- Closes the hinged end of an equipment box's lid and carries both hinges.
- Datum: the hinge axis at the lid's middle, z up.
- The lid is 1.5 mm welded-grade aluminium sheet. Its top is at z = 26 between x = ±151; from there 45 degree flanks fall to x = ±170.
- The end's lower edge belongs at z = 8, where it presses on a foam strip.
- Each hinge leaf is 34 mm wide, with M4 threads at x = ±111 and ±131, z = 16. Screws come from the lid's side and may enter a leaf by 5.5 mm.
- Load: 4 N m at each hinge, from its friction and a pull on the open lid.
- Rain. Up to 8 mm of thickness fits.
- 20 a year.

The hinges set the thickness. Through its two 4.5 mm screw holes a leaf's width leaves 25 mm of plate. In the lid's own 1.5 mm sheet, 4 N m on 25 × 1.5² / 6 = 9.4 mm³ would be 427 MPa, far beyond 5052. At 5 mm it is 38 MPa. An M4 × 10 screw then also enters the leaf by 5 mm.

So the end is a separate 5 mm plate, laser-cut from 5052 to weld to the lid, and the rest of the lid stays thin. It is a flat trapezium, 338 mm wide below and 302 mm above, 18 mm high. Its slanted ends follow the lid's 45 degree flanks and stop 1 mm short of their outer edge. The top corners have a 3 mm radius to suit the sheet's bend.

The straight lower edge presses along the whole foam strip. It is powder coated with the lid after welding.

The part in CadQuery (millimetres):

```python
"""Lid end."""

import cadquery as cq

BOX_T = 1.5
BOX_Y0 = -485
LID_END_T = 5
HINGE_X = 121
HINGE_Y = -493
LID_X = 170
LID_CHAMFER = 19
LID_TOP = 26
LID_Y0 = BOX_Y0 + LID_END_T - HINGE_Y
CROWN_X = LID_X - LID_CHAMFER
CLEAR = {2.5: 2.9, 3: 3.4, 4: 4.5, 5: 5.5, 6: 6.6, 8: 9}


def about(centres, points):
    return [(cx + x, cy + y) for cx, cy in centres for x, y in points]


def mirrored(half):
    """A symmetric outline from its right half."""
    return [*half, *[(-x, y) for x, y in reversed(half)]]


MOVING_LEAF_HOLES = [(-10, 16), (10, 16)]
MOVING_LEAF_SCREWS = about([(-HINGE_X, 0), (HINGE_X, 0)], MOVING_LEAF_HOLES)

result = (
    cq.Workplane("XZ", origin=(0, LID_Y0, 0))
    .polyline(mirrored([(LID_X - 1, LID_TOP - LID_CHAMFER + 1), (CROWN_X, LID_TOP)]))
    .close()
    .pushPoints(MOVING_LEAF_SCREWS)
    .circle(CLEAR[4] / 2)
    .extrude(LID_END_T)
    .edges("|Y")
    .edges(">Z")
    .fillet(2 * BOX_T)
)
```
